This is the member that ties the two steel legs of a guide robot together at the hips. The legs are 30 × 30 × 2 mm square tubes standing upright, with their centres 110 mm to each side of the robot's middle plane. On top of your part lies a steel plate, 170 × 110 × 5 mm, centred between the legs, with its underside 457 mm above the floor; it carries the waist of the robot's jacket. None of these members ever has to come apart.

The worst case is a passenger pushing sideways on the head with 150 N, which bends each end of the member with up to 35 N m. Indoor use. We build 12 robots a year, with one of these in each.

The legs' inner faces are 220 − 30 = 190 mm apart, so the crossbar is a square-cut 190 mm length of the same 30 × 30 × 2 mm tube. Using the legs' section means one stock size, flush faces for the welds and a flat 24 mm seat for the hip plate. Its centre line lies 15 mm under the plate, 442 mm above the floor.

The tube's section modulus is about 1,865 mm³, so 35 N m gives 19 MPa. S235 has ample reserve.

Once both ends are welded against the legs' walls, the tube is closed. A single 4 mm hole through the middle of its front wall lets the hot air out, which would otherwise blow through the last bit of weld.

The model, in CadQuery:

```python
"""Crossbar, drawn standing on end: Z = 0 is its end at the robot's right leg, Z runs along it to the left leg, and -Y is the robot's front."""

import cadquery as cq

TUBE, TUBE_WALL, TUBE_R = 30, 2, 3
UPRIGHT_X = 110
UP = (True, True, False)


def square_tube(length):
    bore = TUBE - 2 * TUBE_WALL
    outer = cq.Workplane("XY").box(TUBE, TUBE, length, centered=UP).edges("|Z").fillet(TUBE_R)
    inner = cq.Workplane("XY").box(bore, bore, length, centered=UP).edges("|Z").fillet(TUBE_R - TUBE_WALL)
    return outer.cut(inner)


# vent for welding
vent = cq.Workplane("XZ", origin=(0, 0, UPRIGHT_X - TUBE / 2)).circle(2).extrude(TUBE)

result = square_tube(2 * UPRIGHT_X - TUBE).cut(vent)
```
